- Job: carry the spine of a linear slide 11.9 mm above the plate it is bolted to, and fix its position along that plate.
- Above: the spine's foot, 71.7 mm wide, with a cross groove 25.7 mm wide and 0.8 mm deep.
- Below: a flat plate.
- From the bar's middle: one 6 mm dowel on the centre, 24 mm long, shared by spine, bar and plate; two M6 screws pass through at 15 mm to either side, across the slide.
- Worst load: two bars share about 300 N of weight and 35 N m of overturning across the slide.
- Indoors, dry.
- 48 a year.

The height follows from the groove: 11.9 + 0.8 = 12.7 mm, a stock flat-bar thickness, so the bar is only sawn, drilled and reamed. Aluminium is enough. Each bar takes 17.5 N m, and if the far screw held it alone, 51 mm from the foot's edge, it would pull about 340 N.

The bar is 25.4 mm wide, which leaves 0.3 mm of play in the groove: enough to drop in, yet the groove still keeps the bar square. It is 76.2 mm long, so the whole 71.7 mm foot rests on it.

The dowel's bore is 5.98 mm, a press fit, with a lead-in on the underside. The dowel therefore stays with the bar when the slide is lifted off, and locates it again. The screw holes are 6.6 mm, so the screws clamp and do not locate.

The part in CadQuery (millimetres):

```python
"""Riser bar."""

import cadquery as cq

CLEAR = {2: 2.2, 3: 3.4, 4: 4.5, 5: 5.5, 6: 6.6}
LEAD_IN = 0.5
DOWEL_TIGHT = 5.98
MOUNT_ACROSS = 30
RISER_L, RISER_W, RISER_T = 76.2, 25.4, 12.7

result = (
    cq.Workplane("XY")
    .box(RISER_W, RISER_L, RISER_T, centered=(True, True, False))
    .faces(">Z")
    .workplane(origin=(0, 0, 0))
    .pushPoints([(0, -MOUNT_ACROSS / 2), (0, MOUNT_ACROSS / 2)])
    .hole(CLEAR[6])
    # A dowel bore with a lead-in at its mouth.
    .faces("<Z")
    .workplane(origin=(0, 0, 0))
    .cskHole(DOWEL_TIGHT, DOWEL_TIGHT + 2 * LEAD_IN, 90)
)
```
